Cool the power semiconductors of a pump controller: about 25 W in air at 45 °C, with the sink below 80 °C. A fan draws the air rearward, along x. Positions are x from the front, y right from centre as seen from behind, z up from the underside.

It stands on a steel deck at z 26.7, held by M3 screws from below at x 185 and 295, y 3 and 75. The top face must be at z 61.7. It takes, all M3: a power module at (221, 33.3) and (259, 33.3), a transistor at (276, 56.1), and spacers for a board at x 175 and 305, y 10.5 and 67.5. The left face, at y 0, takes a rectifier at x 199, z 50. The right face takes a thermistor at x 240, z 48.

Free room: x 168 to 315, y up to 81, where a cable loom runs along the deck. Yearly need: 1,500.

The section is constant along the airflow, so it is extruded in 6063, sawn to 140 mm, then drilled and tapped in a jig.

It is an upturned channel, 78 x 35 mm, with 6 mm walls. The top spreads the heat and gives M3 screws two diameters of thread. The side walls are feet, tapped 11 mm deep from below, and they carry the rectifier and thermistor.

Five fins, 2.4 mm thick and 27 mm long, hang inside and stop 2 mm above the deck. The 9 mm gaps between them are centred under the top screws, so every drill breaks out into air and not into a fin. Edges are rounded by 1 mm for the die.

The surface is about 0.065 m². Shedding 25 W at 35 K above the air needs 25 / (0.065 x 35) = 11 W/m²K. That is reasonable for moving air, but it is to be tested.

The part in build123d (millimetres):

```python
"""Heat sink."""

from itertools import product as grid
from build123d import *

SKIN = 1.5
STEEL = 1.2
PILLAR = 24
DECK_Z = SKIN + PILLAR
DECK_TOP = DECK_Z + STEEL
SINK, SINK_HEIGHT, SINK_WALL, FIN, FIN_GAP, FIN_HEIGHT = (170, 310, 0, 78), 35, 6, 2.4, 9, 27
CHANNELS = [SINK[2] + SINK_WALL + FIN_GAP / 2 + k * (FIN + FIN_GAP) for k in range(6)]
SINK_FEET = list(grid((185, 295), (SINK[2] + SINK_WALL / 2, SINK[3] - SINK_WALL / 2)))
INVERTER_HOLES = list(grid((175, 305), (CHANNELS[0], CHANNELS[5])))
MODULE_AT = (240, CHANNELS[2])
MODULE_PITCH = 38
BRAKE_AT = (276, CHANNELS[4])
RECTIFIER_AT = (199, 50)
THERMISTOR_AT = (240, 48)  # (x, z) on its right wall
SINK_TOP = DECK_TOP + SINK_HEIGHT
AFT = (1, 0, 0)
CUT = Mode.SUBTRACT


def pair(at, pitch):
    return [(at[0] + side * pitch / 2, at[1]) for side in (-1, 1)]


def middle(outline):
    return (outline[0] + outline[1]) / 2, (outline[2] + outline[3]) / 2


def size(outline):
    return outline[1] - outline[0], outline[3] - outline[2]


POWER_SCREWS = [*pair(MODULE_AT, MODULE_PITCH), BRAKE_AT]


def seats(points, z, plane=Plane.XY, flip=False):
    """Places at height z over a plane, looking along its normal or against it."""
    return [plane.location * Pos(*point, z) * Rot(180 * flip, 0, 0) for point in points]


SINK_TAPS = [(seats(INVERTER_HOLES + POWER_SCREWS, SINK_TOP), SINK_WALL), (seats(SINK_FEET, DECK_TOP, flip=True), 11),
             (seats([RECTIFIER_AT], -SINK[2], Plane.XZ) + seats([THERMISTOR_AT], -SINK[3], Plane.XZ, True), SINK_WALL)]


def sink_profile():
    width, centre, root = size(SINK)[1], middle(SINK)[1], SINK_TOP - SINK_WALL
    with BuildSketch() as profile:
        with Locations((centre, DECK_TOP)):
            Rectangle(width, SINK_HEIGHT, align=(Align.CENTER, Align.MIN))
            Rectangle(width - 2 * SINK_WALL, SINK_HEIGHT - SINK_WALL, align=(Align.CENTER, Align.MIN), mode=CUT)
        with Locations((centre, root)), GridLocations(FIN + FIN_GAP, 0, len(CHANNELS) - 1, 1):
            Rectangle(FIN, FIN_HEIGHT, align=(Align.CENTER, Align.MAX))
        fillet(profile.vertices(), 1)
    return profile.sketch


with BuildPart() as part:
    extrude(Plane.YZ.offset(SINK[0]) * sink_profile(), size(SINK)[0], dir=AFT)
    for places, depth in SINK_TAPS:
        with Locations(*places):
            Hole(1.5, depth)

result = part.part
```
